A cable chain lies on the deck of our robot track and follows the carriage at 1 m/s. It must not wander sideways. Design the side wall that keeps it in its lane; one part should serve both sides.

Measure from the chain's centreline and the deck's top. The chain is 190 mm wide. Its lower run fills the height from 1 to 51 mm; the upper run slides above it, from 53 to 103 mm, and comes down into the lane from higher up as the carriage passes. On one side the drive hangs down to 70 mm above the deck, from 160 mm off the centreline outward.

Each wall serves a deck panel 2,500 mm long. Under the deck, M6 threads lie 115 mm from the centreline, at 30, 500, 1,000, 1,500, 2,000 and 2,470 mm from the panel's end. The side load is light rubbing. 800 a year, in a hall with chips and dust.

Both runs need guiding, but the upper one arrives from above and may come down off-centre. So the wall stands upright to 68 mm, which overlaps the upper run by 15 mm, and then leans outward at 30° to a height of about 82 mm. The lip catches a chain that is several millimetres off and leads it in.

Two walls stand 194 mm apart inside, 2 mm clear on each side of the chain. The foot turns outward, away from the chain, so no screw head lies in the lane. It ends 124 mm from the centreline, well short of the drive.

I use 3 mm S235 sheet, laser-cut and folded, then painted. Six 6.6 mm holes take screws that go through the deck into the threads below and hold both. The holes are symmetrical about the middle, so the same part, turned round, makes the opposite wall. At 2,499 mm long, each wall leaves a 1 mm seam to the next.

CAD program (CadQuery, mm):

```python
"""Trough wall. x runs outward from the row of screws, which lies 115 mm from the chain's centreline; y runs from the wall's middle, z up from the deck's top."""

import math
import cadquery as cq

CLEAR = {3: 3.4, 4: 4.5, 5: 5.5, 6: 6.6, 8: 9, 10: 11, 12: 13.5, 16: 17.5, 20: 22}  # ISO 273 medium
SHEET = 3


def flared(path, out, angle):
    """A path is the middle line of a folded sheet. This one runs on from its last, upright leg at an angle, until it stands so far out."""
    (_, before), (x, z) = path[-2:]
    return [*path, (x + out, z + math.copysign(out / math.tan(math.radians(angle)), z - before))]


STATION = 500
SEAM = 1  # between sheets that lie end to end
DECK_L = 2500
DECK_SCREW_END = 30
TROUGH_PATH = flared([(9, 1.5), (-16.5, 1.5), (-16.5, 68)], 8, 30)  # 194 inside, for a chain of 190


def folded(path, t, length):
    """A sheet that is folded along a path, with its length centred on y = 0."""
    points = [cq.Vector(x, z, 0) for x, z in path]
    legs = [(b - a).normalized() for a, b in zip(points, points[1:])]
    normals = [cq.Vector(-d.y, d.x, 0) * (t / 2) for d in legs]
    shifts = [
        normals[0],
        *((a + b) * (1 / (1 + a.dot(b) / a.dot(a))) for a, b in zip(normals, normals[1:])),
        normals[-1],
    ]
    rim = [p + s for p, s in zip(points, shifts)] + [p - s for p, s in zip(points, shifts)][::-1]
    body = (
        cq.Workplane("XZ", origin=(0, length / 2, 0))
        .polyline([(p.x, p.y) for p in rim])
        .close()
        .extrude(length)
    )
    for corner, shift, a, b in zip(points[1:], shifts[1:], normals, normals[1:]):
        inward = shift * math.copysign(1, a.cross(b).z)
        for p, radius in ((corner + inward, t), (corner - inward, 2 * t)):
            body = body.edges(cq.selectors.NearestToPointSelector((p.x, 0, p.y))).fillet(radius)
    return body


def trough_screws(length):
    """One screw at each cross member, through the trough's foot and the deck."""
    end = length // 2
    return [(0, y) for y in (DECK_SCREW_END - end, *range(STATION - end, end, STATION), end - DECK_SCREW_END)]


path = TROUGH_PATH
length = DECK_L
holes = trough_screws(DECK_L)
diameter = CLEAR[6]
t = SHEET

screws = cq.Workplane("XY").pushPoints(holes).circle(diameter / 2).extrude(2 * t, both=True)

result = folded(path, t, length - SEAM).cut(screws)
```
